- Carries a copper heat exchanger on a GPU module, brings it 30 W from regulators at each end, and holds 1 ml of leaked coolant per end below z 3.4.
- x, y from the chip's centre; z up from the end pads' top.
- Exchanger: sits at z 3.4, x −61 to 49.5, y ±25 (±36.4 for |x| < 21.6, with 60° flanks and 13.5 fillets). Its 52 x 49.7 core hangs through. Six M2.5 countersunk screws from below: (−30, ±20), (34.6, ±20), (0, ±28.3).
- Sprung screws, 5 mm: (±36, ±35), seats z 6, 112.5 N each.
- Guide pins, 3 mm: (40, −10), (−45, 15).
- Pads: 18 x 48 at x ±59.1; 44 x 4 at y ±34.3, top z 1.
- Threads: M3 (±26.7, ±33.8); M2.5 (±63.5, ±28.2).
- Bracket holes: 4.2 at (70.2, 35.9); 3.2 countersunk at (−70.2, 35.9).
- Outline 150 x 80; 20,000 yearly.

The frame must conduct heat, bear load and hold liquid, in a shape full of levels. At 20,000 a year that points to die-cast aluminium A380, nickel plated because it sits against copper and may get wet. Walls have 2° draft.

The exchanger's deck is at 3.4 and the tray floors at 2.2. The 1.2 mm between them holds about 2.1 ml at one end and 1.4 at the other. Rims rise to 5, and so do the M2.5 bosses, which keeps their through holes above the pool.

The window clears the core by 0.3. Pockets under the ears leave 1.8 mm at the load holes. One root alone would see 112.5 × 5.2 / (9.8 × 1.8² / 6) = 110 MPa, below the alloy's yield of about 160.

The rails are recessed by 1 mm for the side pads. The tightest spots are beside two sets of countersinks: those of the two middle screws leave 0.35 mm to the window at the underside, and those of the M3 threads leave 0.34 mm to the ears' inner edge at the top.

The part in CadQuery (millimetres):

```python
"""Frame."""

from math import radians, tan
import cadquery as cq

FLOOR, DECK, RAIL, RIM, EAR = 2.2, 3.4, 4.5, 5, 6
FRAME_X, FRAME_Y, CORNER_R = 75, 40, 2
DRAFT, CAST_R = 2, 0.5  # draft and inside corners of the casting
WALL = 1.3  # root of the rims, thickened for the die
NOTCH_X, NOTCH_Y, NOTCH_R = 48.5, 29.7, 4.7
EAR_FROM, FOOT_TO, EAR_TO, EAR_R, EAR_UNDER = 24.3, 30.3, 40.4, 3, 4.2
RAIL_Y, RAIL_UNDER, BEVEL, BEVEL_L = 38.4, 1, 1, 39
RAIL_FROM = 31.8  # inner edge of the rail's raised underside
LUG_X, LUG_Y, LUG_R, LUG_TOP, LUG_UNDER = 67, 32.5, 3, 4, 1.5
LUG_AT, LUG_D, FAR_LUG_SINK = (70.2, 35.9), 4.2, 4.4
FAR_LUG_D = 3.2  # under its countersink
DECK_X, DECK_Y, DECK_CUT = -49, 27.5, 6
BOSS_D = 6.3
PLAY = 0.3  # round the exchanger and its core
LOAD_D = 5.3  # ISO 273 fine: for the sprung screws of the module's mounting kit, with shanks up to 5


def four(x, y):
    return [(x, y), (-x, y), (-x, -y), (x, -y)]


LOAD_HOLES, EAR_TAPS, BOSSES = four(36, 35), four(26.7, 33.8), four(63.5, 28.2)
GUIDE_D = 3
GUIDES = [(40, -10), (-45, 15)]  # uneven: they enter the module 3.6 before the chip is touched, one way round only
FAR = -61
WING_Y, LOBE_Y, LOBE_X, LOBE_ANGLE, LOBE_R, SCALLOP_R = 25, 36.4, 21.6, 60, 8.5, 13.5
ROW_X, ROW_Y, LOBE_SCREW = (-30, 34.6), 20, 28.3
SCREWS = [(x, s * ROW_Y) for x in ROW_X for s in (1, -1)] + [(0, s * LOBE_SCREW) for s in (1, -1)]
EAR_SINK = 3.7
M25 = 2.5
M25_CLEAR = 2.9
M25_HEAD = 5.6
M3 = 3
ROOM_L, ROOM_W, ROOM_R, LAND = 46, 43.7, 3.5, 3  # fin room inside the exchanger's core, and the width of the core's edge round it


def outline(corners, z, inset=0):
    """A wire at height z from its counterclockwise corners (x, y, radius), moved inward by inset."""
    points = [cq.Vector(x, y, 0) for x, y, _ in corners]
    turns = []
    for i, (_, _, r) in enumerate(corners):
        point = points[i]
        u = (point - points[i - 1]).normalized()
        v = (points[(i + 1) % len(points)] - point).normalized()
        sine = u.cross(v).z
        point = point + (v - u) * (inset / sine)
        if r:
            r -= inset if sine > 0 else -inset
        run = r * abs(sine) / (1 + u.dot(v))
        turns.append((point - u * run, point + v * run, r))
    last = turns[-1][1]
    path = cq.Workplane("XY", origin=(0, 0, z)).moveTo(last.x, last.y)
    for start, end, r in turns:
        path = path.lineTo(start.x, start.y)
        if r:
            path = path.tangentArcPoint((end.x, end.y), relative=False)
    return path.close().val()


def flip_x(corners):
    return [(-x, y, r) for x, y, r in reversed(corners)]


def flip_y(corners):
    return [(x, -y, r) for x, y, r in reversed(corners)]


def lobe(gap=0):
    """Scallop and lobe of a wing, at a gap outside it."""
    x = LOBE_X + gap * tan(radians(LOBE_ANGLE / 2))
    run = (LOBE_Y - WING_Y) / tan(radians(LOBE_ANGLE))
    return [(x + run, WING_Y + gap, SCALLOP_R - gap), (x, LOBE_Y + gap, LOBE_R + gap)]


def fin_room(gap=0):
    """Outline of the fin room, at a gap outside it."""
    return [(x, y, ROOM_R + gap) for x, y in four(ROOM_L / 2 + gap, ROOM_W / 2 + gap)]


def drafted(corners, foot, top, angle=DRAFT, r=0):
    """A prism that narrows upward, or downward if the angle is negative; r rounds its narrow end."""
    inset = (top - foot) * tan(radians(angle))
    prism = cq.Workplane(obj=cq.Solid.makeLoft([outline(corners, foot), outline(corners, top, inset)], True))
    if r:
        prism = prism.faces(">Z" if angle > 0 else "<Z").edges().fillet(r)
    return prism


def quarters(corners):
    return [corners, flip_x(corners), flip_y(corners), flip_x(flip_y(corners))]


def frame_form():
    """The frame as the upper half of its die shapes it."""
    notch = [(NOTCH_X, FRAME_Y, 1), (NOTCH_X, NOTCH_Y, NOTCH_R), (FOOT_TO, NOTCH_Y, 0)]
    tray = flip_y(notch) + [(FRAME_X, -FRAME_Y, CORNER_R), (FRAME_X, LUG_Y, CORNER_R), (LUG_X, LUG_Y, LUG_R), (LUG_X, FRAME_Y, CORNER_R)] + notch
    lug = [(LUG_X - LUG_R, LUG_Y - LUG_R, 0), (FRAME_X, LUG_Y - LUG_R, 0), (FRAME_X, FRAME_Y, CORNER_R), (LUG_X - LUG_R, FRAME_Y, 0)]
    ear = [(EAR_FROM, WING_Y, 0), (EAR_TO, WING_Y, 0), (EAR_TO, FRAME_Y, EAR_R), (EAR_FROM, FRAME_Y, 0.5)]
    rail = [(FOOT_TO + 1, RAIL_Y + 1, 0), (EAR_FROM, RAIL_Y + 1, 0), (EAR_FROM, RAIL_Y, 0.8)]
    rail += flip_x(rail)
    x, y, ear_x = FRAME_X - WALL, FRAME_Y - WALL, EAR_TO - FLOOR * tan(radians(DRAFT))
    inside = [(NOTCH_X + WALL, y, 0.8), (NOTCH_X + WALL, NOTCH_Y - WALL, NOTCH_R + WALL),
              (ear_x, NOTCH_Y - WALL, 0.8), (ear_x, WING_Y + PLAY, 2.2), *lobe(PLAY)]
    half = flip_y(inside) + [(x, -y, 1), (x, LUG_Y - WALL, 1.2), (LUG_X - WALL, LUG_Y - WALL, LUG_R + WALL), (LUG_X - WALL, y, 1.2)] + inside
    deck = [(NOTCH_X + WALL, FRAME_Y, 0), (DECK_X, FRAME_Y, 0), (DECK_X, DECK_Y, 1), (FAR + DECK_CUT, DECK_Y, 1), (FAR, DECK_Y - DECK_CUT, 1)]

    form = drafted(rail + flip_y(rail), 0, RAIL)
    for corners in (tray, flip_x(tray)):
        form = form.union(drafted(corners, 0, RIM))
    form = form.union(drafted(lug, 0, LUG_TOP)).union(drafted(flip_x(lug), 0, FLOOR))
    for corners in quarters(ear):
        form = form.union(drafted(corners, 0, EAR))

    # both trays, and the bed of the exchanger between them
    trays = drafted(half + flip_x(half), FLOOR, EAR, -DRAFT, CAST_R).cut(drafted(deck + flip_y(deck), FLOOR, DECK))
    form = form.cut(trays)
    form = form.cut(drafted(fin_room(LAND + PLAY), 0, DECK, -DRAFT))  # window for the exchanger's core

    bosses = (
        cq.Workplane("XY", origin=(0, 0, FLOOR))
        .pushPoints(BOSSES)
        .circle(BOSS_D / 2)
        .extrude(RIM - FLOOR, taper=DRAFT)
    )
    form = (
        form.union(bosses)
        .edges("%CIRCLE")
        .filter(lambda e: abs(e.radius() - BOSS_D / 2) < 1e-3 and abs(e.Center().z - FLOOR) < 1e-3)
        .fillet(CAST_R)
    )

    for side in (1, -1):  # bevels of the rails, running out in cones
        bevel = (
            cq.Workplane("XY", origin=(0, side * (RAIL_Y + 2 * BEVEL), RAIL - 2 * BEVEL))
            .slot2D(BEVEL_L + 2 * BEVEL, 2 * BEVEL)
            .workplane(offset=2 * BEVEL)
            .slot2D(BEVEL_L + 6 * BEVEL, 6 * BEVEL)
            .loft(ruled=True)
        )
        form = form.cut(bevel)
    return form


def frame_casting():
    """The form, less what the lower half of the die takes from under ears, rails and near lug."""
    x, y = FRAME_X + 2, FRAME_Y + 2
    under_ear = [(FOOT_TO, NOTCH_Y, NOTCH_R), (EAR_TO + 2, NOTCH_Y, 0), (EAR_TO + 2, y, 0), (FOOT_TO, y, 0)]
    under_rail = [(-EAR_FROM, RAIL_FROM, 2), (EAR_FROM, RAIL_FROM, 2), (EAR_FROM, y, 0), (-EAR_FROM, y, 0)]
    under_lug = [(LUG_X, LUG_Y, LUG_R), (x, LUG_Y, 0), (x, y, 0), (LUG_X, y, 0)]
    casting = frame_form()
    for corners in quarters(under_ear):
        casting = casting.cut(drafted(corners, 0, EAR_UNDER, r=2 * CAST_R))
    for corners in (under_rail, flip_y(under_rail)):
        casting = casting.cut(drafted(corners, 0, RAIL_UNDER, r=CAST_R))
    return casting.cut(drafted(under_lug, 0, LUG_UNDER, r=CAST_R))


top = cq.Workplane("XY", origin=(0, 0, EAR))
far_lug = cq.Workplane("XY", origin=(-LUG_AT[0], LUG_AT[1], FLOOR))
underside = cq.Workplane(cq.Plane(origin=(0, 0, 0), xDir=(1, 0, 0), normal=(0, 0, -1)))

frame = frame_casting()
for points, d in [(LOAD_HOLES, LOAD_D), (BOSSES, M25), (GUIDES, GUIDE_D), ([LUG_AT], LUG_D)]:
    frame = frame.copyWorkplane(top).pushPoints(points).hole(d)
frame = frame.copyWorkplane(top).pushPoints(EAR_TAPS).cskHole(M3, EAR_SINK, 90)
frame = frame.copyWorkplane(far_lug).pushPoints([(0, 0)]).cskHole(FAR_LUG_D, FAR_LUG_SINK, 90)
frame = frame.copyWorkplane(underside).pushPoints([(x, -y) for x, y in SCREWS]).cskHole(M25_CLEAR, M25_HEAD, 90)

result = frame
```
